Inside a steel housing, mains circuit boards at 230 V face an earthed channel. We need a barrier between them, 4,000 a year.

Take x from the housing's lower end and height from the channel's inner floor. The channel is 52.6 wide inside with 2 mm corner radii, before a powder coat of about 0.07 on each face. The boards run from x = 543 to 1,774, are 48 wide, and lie between heights 29.2 and 30.8. Insulated wires hang as low as 2.4 above the floor, and their plastic holders as low as 1.1. The front tray's flanges come down to height 44.8 along both walls, and the end plate's tabs start at x = 1,776. A nut 7.9 across and 2 high stands on the floor's centreline at x = 1,367.45.

The barrier goes in just before the housing is closed, must not feed a flame, and sees no load beyond wires resting on it.

Only 1.1 mm is free under the wires' holders, so the barrier is a film: 0.5 mm polycarbonate, V0 grade. It is die-cut flat and folded warm into a U, so it needs no mould.

It is 52.0 wide outside with 2 mm outer corner radii. The coat narrows the channel to 52.46, which leaves the film 0.23 on each side. At the bare channel's 52.6 its floor would be squeezed by 0.14 and could bow up about 1.7, where only some 0.5 is left between film and holders. The sides are 44 high. They pass the boards' front faces by 13.2 and end 0.8 short of the tray's flanges, which shut the film in without fasteners.

It runs from x = 530 to 1,774, 1,244 long. That starts 13 before the first board and stops 2 short of the end plate's tabs. At that end it is only level with the last board, so the copper there must keep back from the edge.

A 9 mm hole, 837.45 from the lower end, clears the nut by 0.55 all round and lets the film lie flat.

CAD program (FreeCAD, mm):

```python
"""Liner. Its x starts at its own lower end, 530 from the housing's; z is the height from the channel's inner floor."""

import FreeCAD as App
import Part
from FreeCAD import Vector

WIDTH = 55
DEPTH = 62
SHEET, BEND, FLANGE = 1.2, 2, 16
INSIDE = WIDTH - 2 * SHEET
LINER_W = INSIDE - 0.6  # the channel's powder coat takes 0.14 of the play
LINER_X, LINER_L, LINER_H, FILM, LINER_HOLE = 530, 1244, DEPTH - SHEET - FLANGE - 0.8, 0.5, 9
PEGS = [434 + 21 * 44.45 * i for i in range(2)]


def block(length, width, height, z, radius):
    """A box along x from height z, its two long lower edges rounded."""
    box = Part.makeBox(length, width, height, Vector(0, -width / 2, z))
    edges = [
        e for e in box.Edges
        if abs(e.CenterOfMass.z - z) < 1e-4 and e.BoundBox.XLength > length / 2
    ]
    return box.makeFillet(radius, edges)


def trough(length, width, height, wall, radius):
    """A folded U along x, its web on z = 0."""
    inner = block(length, width - 2 * wall, height - wall, wall, radius)
    return block(length, width, height, 0, radius + wall).cut(inner)


hole = Part.makeCylinder(LINER_HOLE / 2, FILM, Vector(PEGS[1] - LINER_X, 0, 0))

result = trough(LINER_L, LINER_W, LINER_H, FILM, BEND - FILM).cut(hole)
Part.show(result)
```
